Each driven axle of a small vehicle needs two distance sleeves, and one design should do for both places. The axle is 20 mm in diameter and turns with the sleeves.

The first sleeve sits between the inner rings of two 6004 bearings, whose outer rings are held exactly 11 mm apart by a ring in the housing. The second sits between the outer bearing's inner ring and the wheel hub, also 11 mm apart. The inner rings' side faces end at 27 mm diameter; beyond that are the seals, which stand still. A retainer with a 36 mm bore surrounds the second sleeve.

One M8 screw in the axle's end clamps the whole stack with up to 17 kN. Vehicles a year: 200, so 800 sleeves.

A plain ring, 11 mm long, is turned from free-cutting steel bar, parted off and then faced to length. Length and parallel faces are what matter: a short sleeve between the bearings would load them against each other when the screw is tightened.

The outside is 26 mm, just inside the rings' 27 mm faces, so it covers nearly the whole face without touching a seal. The bore is 20.2 mm and slides over the axle.

With 0.3 mm chamfers the end faces keep 167 mm², so 17 kN presses them with about 100 MPa, which this steel bears. The chamfers also keep burrs off the faces. The sleeve is the same at both ends and in both places, so it cannot be fitted wrongly. Blackening protects it without adding noticeable thickness.

CAD program (FreeCAD, mm):

```python
"""Axle spacer."""

import FreeCAD as App
import Part
from FreeCAD import Vector

ARM_T = 38
WHEEL_BEARING = (20, 42, 12)
SHOULDER = 3
SPACER_L = ARM_T - SHOULDER - 2 * WHEEL_BEARING[2]
SPACER_D = 26


def half_section(*corners):
    """Corners (diameter, z) of a turned piece."""
    points = [Vector(d / 2, 0, z) for d, z in corners]
    return Part.Face(Part.makePolygon(points + points[:1]))


def sleeve(bore, d, length, c=0.3):
    return half_section((bore + 2 * c, 0), (d - 2 * c, 0), (d, c), (d, length - c), (d - 2 * c, length), (bore + 2 * c, length), (bore, length - c), (bore, c))


bore = WHEEL_BEARING[0] + 0.2
d = SPACER_D
length = SPACER_L

ring = sleeve(bore, d, length).revolve(Vector(0, 0, 0), Vector(0, 0, 1), 360)

result = ring
Part.show(result)
```
